- Circuit board that takes 5 V at up to 2.3 A and feeds four rover motors and the logic.
- Datum: centre of the plate below, x across, y to the rear.
- M3 mounting holes in the plate: x ±41, y −35 and 63. A deck lies 28 mm above the plate.
- Screw heads 1.65 mm high and 5.7 mm across lie on the plate under the board, at x ±37, y −4.5.
- Standoffs, 5.4 mm across corners, stand at x ±63, y 0. Motor plugs, 5.4 mm wide, must pull out sideways past them.
- The power switch must be reached through a deck opening of radius 20 at x −70, y 54. Below it are 5.6 mm screw heads at x −60, y 42 and 66.
- A plug-in board sits on two 2 x 5 sockets, 41 mm apart.
- 500 a year.

This is a 1.6 mm FR4 board, etched, drilled and routed to shape. The main part is 92 x 108 mm, which puts the four 3.2 mm mounting holes 5 mm in from its edges. It sits on 2 mm spacers, which clear the screw heads and leave room for the 1 mm pin tails. There is no room for a tail above a head, so all tails stand beside them.

An ear 16 mm wide runs out to x −60 and carries the switch into the deck opening. It passes between the two screw heads with 1.2 mm on each side.

The motor headers stand at x ±39, near the side edges. The rear pair is at y 6.5, so its plugs pass the standoffs with 1.1 mm to spare; the front pair, at y −10.5, has more.

Header pins of 0.64 mm get 1 mm holes. The jack and switch get 1.6 mm ones.

CAD program (CadQuery, mm):

```python
"""Driver board. x and y run from the plate's centre; z = 0 is the board's underside, 2 mm above the plate."""

import cadquery as cq

HIP_Y = 54
PCB_T = 1.6
PITCH = 2.54
PIN_HOLE = 1
JACK_HOLE = 1.6
JACK_PINS = [(0, 0), (0, 6), (-4.7, 3)]
DRIVER_W = 92
DRIVER_YS = (-40, 68)
DRIVER_HOLE_INSET = 5
BOARD_HOLE = 3.2
BOARD_CORNER = 2
DRIVER_HOLES = [(s * (DRIVER_W / 2 - DRIVER_HOLE_INSET), y) for y in (DRIVER_YS[0] + DRIVER_HOLE_INSET, DRIVER_YS[1] - DRIVER_HOLE_INSET) for s in (1, -1)]
EAR_X, EAR_W = -60, 16  # it carries the power switch out into the deck's rear right bay, open from above and from the side
JACK_AT, CAPACITOR_AT, SWITCH_AT, CONTROL_AT, OUTLET_AT, BRIDGE_AT = (8, 37.5), (8, 20), (-55, HIP_Y), (26, -25), (36, 55), (0, -1.5)
MOTOR_HEADER_X = 39
MOTOR_HEADER_YS = {-1: -10.5, 1: 6.5}
CAPACITOR_PITCH = 5
SWITCH_PITCH = 4.7
SWITCH_HOLE = 1.6
REGULATOR_AT = (27, 36)
BRIDGE_ROWS = 5
BRIDGE_HEADER_X = 20.5
SIDES = (1, -1)
CORNERS = {"front left": (1, -1), "front right": (-1, -1), "rear left": (1, 1), "rear right": (-1, 1)}


def pin_row(count):
    return [((k - (count - 1) / 2) * PITCH, 0) for k in range(count)]


def placed(places, points):
    """Where the pins of a part fall on its board."""
    return [(px + x, py + y) for px, py in places for x, y in points]


MOTOR_HEADERS = [(sx * MOTOR_HEADER_X, MOTOR_HEADER_YS[sy]) for sx, sy in CORNERS.values()]
BRIDGE_HEADERS = [(s * BRIDGE_HEADER_X, 0) for s in SIDES]
BRIDGE_SOCKETS = placed([BRIDGE_AT], BRIDGE_HEADERS)
BRIDGE_PINS = [(s * PITCH / 2, y) for y, _ in pin_row(BRIDGE_ROWS) for s in (-1, 1)]
PAIR = [(0, PITCH / 2), (0, -PITCH / 2)]
SQUARE = [(sx * PITCH / 2, sy * PITCH / 2) for sy in SIDES for sx in (-1, 1)]
CAPACITOR_PINS = [(s * CAPACITOR_PITCH / 2, 0) for s in (-1, 1)]
SWITCH_PINS = [(0, s * SWITCH_PITCH) for s in (1, 0, -1)]

board = (
    cq.Workplane("XY")
    .moveTo(0, sum(DRIVER_YS) / 2)
    .rect(DRIVER_W, DRIVER_YS[1] - DRIVER_YS[0])
    .extrude(PCB_T)
    .moveTo(EAR_X / 2, SWITCH_AT[1])
    .rect(-EAR_X, EAR_W)
    .extrude(PCB_T)
    .edges("|Z")
    .fillet(BOARD_CORNER)
)

result = (
    board.faces(">Z")
    .workplane(origin=(0, 0, 0))
    .pushPoints(DRIVER_HOLES)
    .hole(BOARD_HOLE)
    .pushPoints(placed([JACK_AT], JACK_PINS))
    .hole(JACK_HOLE)
    .pushPoints(placed([SWITCH_AT], SWITCH_PINS))
    .hole(SWITCH_HOLE)
    .pushPoints(
        placed([*MOTOR_HEADERS, OUTLET_AT], PAIR)
        + placed([CONTROL_AT], SQUARE)
        + placed(BRIDGE_SOCKETS, BRIDGE_PINS)
        + placed([CAPACITOR_AT], CAPACITOR_PINS)
        + placed([REGULATOR_AT], pin_row(3))
    )
    .hole(PIN_HOLE)
)
```
